Our chest lets only one of its five drawers open at a time. Four of these bars stand end to end in an upright groove, 12.7 wide and 5.5 deep, in the side panel. An opening drawer lifts the bar beside it, and that pushes up those above; they drop back by their own weight.

Drawers repeat every 201 mm. Datum: the top edge of a drawer's slide rail. The drawer's wedge runs from 7 to 16 at its nose and up to 27 behind it, by a ramp 24 long. Each bar takes two bought grooved pins, 5 x 16, that stand out over the wedges. The lower pin must clear the nose below it by 2 mm. The upper one rests on the next slide rail up, 2 mm under that drawer's wedge.

A blocked drawer may be pulled with 44 N or more. The bars live indoors, dry and unoiled. 80,000 a year, fitted by customers.

The lower pin's centre comes at 16 + 2 + 2.5 = 20.5, the upper one's at 201 + 2.5 = 203.5, so the holes are 183 apart. The wedge then lifts the bar by 9 mm, which puts the upper pin squarely in front of the next nose.

I make the bar from 12 x 5 mild steel flat. It slides freely in the groove, its weight of about 0.1 kg brings it down, and 5 mm of steel gives the grooved pins something to grip. It is sawn, drilled through, tumbled to take off burrs that would catch in the groove, and zinc plated.

The length is 200.6, leaving 0.4 between bars so that a full stack never binds; each bar pushes the next with its end. The two 5 mm holes lie symmetrically, so the bar works either way up. A 44 N pull by a wedge's nose bends the pin with under 30 N/mm2. Below an open drawer the bar can't rise, and the pulled wedge bears on the lower pin by its ramp, 11 up in 24 and so 26.4 along the slope: without friction that makes 44 x 26.4 / 11 = 106 N and about 66 N/mm2, still far below mild steel's yield of about 235. Harder pulls are to be tested.

The part in FreeCAD (millimetres):

```python
"""Lock bar. It lies along x, the height; x = 0 is its middle, 112 above the top edge of the slide rail below it."""

import FreeCAD as App
import Part
from FreeCAD import Vector

HEIGHT = 1180
TOP_T = 25
SKIRT_Z, RAIL_H = 105, 42  # floor to the lower rails; the front rail's height
CASE_H = HEIGHT - TOP_T
DRAWERS = 5
GAP = 3
PITCH = (CASE_H - SKIRT_Z - RAIL_H - GAP) / DRAWERS
BAR_W = 12
BAR_T = 5
BAR_GAP = 0.4
PIN_D = 5
PIN_PLAY = 2
WEDGE_NOSE = 9
BAR_L, PIN_SPAN = PITCH - BAR_GAP, PITCH - WEDGE_NOSE - 2 * PIN_PLAY - PIN_D
BOTH = (-1, 1)  # toward the bar's two ends
BAR_HOLES = [(s * PIN_SPAN / 2, 0) for s in BOTH]  # foot, head

# the bar lies under z = 0, the face that the pins stand out from
bar = Part.makeBox(BAR_L, BAR_W, BAR_T, Vector(-BAR_L / 2, -BAR_W / 2, -BAR_T))
holes = [Part.makeCylinder(PIN_D / 2, BAR_T + 2, Vector(x, y, -BAR_T - 1)) for x, y in BAR_HOLES]
result = bar.cut(holes)
Part.show(result)
```
